A small bent cover travels with the lift head of a slide stainer, and its right side is open. This part closes that side, so that no finger reaches the moving lift.

Measure from the cover's inner front face and the underside of its roof. The rear flange lies 130.5 mm back, and the front wall ends 61.5 mm down. Front and roof meet in an 18.5 mm inside radius. Two M3 screws come through the front wall, 15 mm in from the open side, at 28.5 and 52.5 down. A fixed arm cover passes 63.5 mm below the roof's underside as the head runs. The part carries no load but its own weight and a user's touch. It sees solvent vapour. One per machine makes 200 a year.

This is a closing plate with one fixing edge. I make it from 1.5 mm DC01, laser-cut, folded once and powder-coated.

The plate stands flush with the cover's open edge and ends level with its front wall, so it passes 2 mm above the arm cover. It stops 1 mm short of the roof and the rear flange, so that it slides in after coating. The cover is coated too, so between its front wall and rear flange four coats of about 0.08 mm take up 0.32 mm. That alone would fill a gap of 0.3 mm, before any error of the folds; 1 mm leaves 0.68 mm for them. Its upper front corner has a 16 mm radius to stay inside the cover's curve.

A 24 mm flange turns inward behind the front wall and carries two M3 clinch nuts, since 1.5 mm is too thin for a useful thread. The flange is only 43 mm high and ends where the cover begins to curve; any higher, it would strike the bend. Roof and rear flange lie beside the free edges, not behind them, so only the sheet's own stiffness resists a push. A touch of 10 N at the rear edge, 126.5 mm from the bend, bends the 60.5 mm high plate in by about 2 mm; the flange and the cover's front wall may add as much again. That is still too narrow for a finger.

CAD program (CadQuery, mm):

```python
"""Right tower cheek: the plate that closes the cover's right side.

The origin is the machine's, with x to the right, y to the rear and z up.
The cover's inner front face lies at y = 336.5, the underside of its roof
at z = 520.5 and its open edge at x = -297.
"""

import math
import cadquery as cq

THIN = 1.5  # sheet thickness; each bend has an inner radius of one thickness
LIP = 24  # width of screwed flanges
PITCH, ROW_PITCH = 66.5, 146
COLUMNS = [-402 + k * PITCH for k in range(12)]
ROWS = [125 + k * ROW_PITCH for k in range(3)]
HOOK_X, HOOK_Y = COLUMNS[0], ROWS[2]
ARM_X = HOOK_X + 105  # outer face of the arm cover
HEAD_Y = (HOOK_Y - 5, HOOK_Y + 50)
TOWER_W, TOWER_Y, TOWER_Z, TOWER_R = 86, HOOK_Y - 82, (459, 522), 20
CLINCH = {3: (4.2, 6.3, 1.5), 4: (5.4, 7.9, 2), 6: (8.7, 11, 4)}  # shank, body, height

GAP = 1  # to the cover's roof and rear flange; takes up the powder coats and the errors of the folds
x, y, top, rear = ARM_X, TOWER_Y + THIN, TOWER_Z[1] - THIN - GAP, HEAD_Y[1] - GAP
bend = 2 * THIN  # outer radius of the bend
diagonal = math.sqrt(0.5)

plate = (
    cq.Workplane("YZ", origin=(x, 0, 0))
    .polyline([(y + bend, TOWER_Z[0]), (rear, TOWER_Z[0]), (rear, top), (y + bend, top)])
    .close()
    .extrude(-THIN)
    .edges("|X and >Z and >Y")
    .fillet(2)
    .edges("|X and >Z and <Y")
    .fillet(16)
)

# A square bend and its leg
flange = (
    cq.Workplane("XY", origin=(x, y, TOWER_Z[0]))
    .moveTo(0, bend)
    .threePointArc((-bend + bend * diagonal, bend - bend * diagonal), (-bend, 0))
    .lineTo(-LIP, 0)
    .lineTo(-LIP, THIN)
    .lineTo(-bend, THIN)
    .threePointArc((-bend + THIN * diagonal, bend - THIN * diagonal), (-THIN, bend))
    .close()
    .extrude(TOWER_Z[1] - TOWER_R - TOWER_Z[0])
)

# Seats of the clinch nuts
nut_seats = (
    cq.Workplane("XZ", origin=(0, TOWER_Y, 0))
    .pushPoints([(ARM_X - TOWER_W / 2 + 28, z) for z in (468, 492)])
    .circle(CLINCH[3][0] / 2)
    .extrude(-5)
)

result = plate.union(flange).cut(nut_seats)
```
